Presenters charge a small robot by pushing a plug down into a socket near its nose. This part holds that socket upright above the deck. Datum: middle of the part's foot, socket toward −y.

- Socket: 10.4 mm wide, 4 mm thick, 17.5 mm high. Its underside is 10.5 mm above the deck and its near face is at y = −3.8 mm.
- Two wires enter the socket from below and must stay free.
- A 2.5 mm cable tie holds the socket, 14 mm above the deck.
- The deck has holes for 2 mm pins at (−2.5, −2.5) and (2.5, 2.5) mm.
- Plugging in presses down with about 20 N.
- 20 a year, used indoors.

Each plug-in pushes the socket down, and a tie alone would let it slip. So the post has a ledge: above 10.5 mm its face steps back by 1.2 mm, and the socket stands on the step. 20 N over 10 × 1.2 mm is 1.7 MPa, which ABS carries easily. The rest of the socket's underside overhangs, so its wires hang free.

The post is cut from 10 mm ABS sheet, stepped and routed to 10 mm wide and 19 mm high. That backs the lower half of the socket and leaves its mouth clear for fingers.

The tie passes through a 2.9 mm cross hole, 1 mm behind the middle, with 3.35 mm of plastic between it and the socket. Two dowels set on a diagonal stop the post from turning while its glue sets.

CAD program (build123d, mm):

```python
"""Socket post. The ledge is at -y."""

from build123d import *

ON_FACE = (Align.CENTER, Align.CENTER, Align.MIN)
SHEET = 10
DOWEL_IN = 4.5
DOWEL_SEAT = 2.05
EAR_TIE_HOLE = 2.9
CHARGE_UP = (-10, 158)
SOCKET_AT = (13, CHARGE_UP[1], 10.5)
POST_W, POST_H, POST_LEDGE = 10, 19, 1.2
POST_TIE = (1, SOCKET_AT[2] + 3.5)  # y from the post's middle, and height, of the tie's hole
POST_DOWELS = [(-2.5, -2.5), (2.5, 2.5)]

with BuildPart() as post:
    with BuildSketch(Plane.XZ):
        Rectangle(POST_W, POST_H, align=(Align.CENTER, Align.MIN))
    extrude(amount=SHEET / 2, both=True)
    with Locations((0, -SHEET / 2, SOCKET_AT[2])):
        Box(POST_W, POST_LEDGE, POST_H, align=(Align.CENTER, Align.MIN, Align.MIN), mode=Mode.SUBTRACT)
    with Locations(Plane.YZ * Pos(*POST_TIE)):
        Hole(EAR_TIE_HOLE / 2)
    with Locations(*POST_DOWELS):
        Cylinder(DOWEL_SEAT / 2, DOWEL_IN, align=ON_FACE, mode=Mode.SUBTRACT)

result = post.part
```
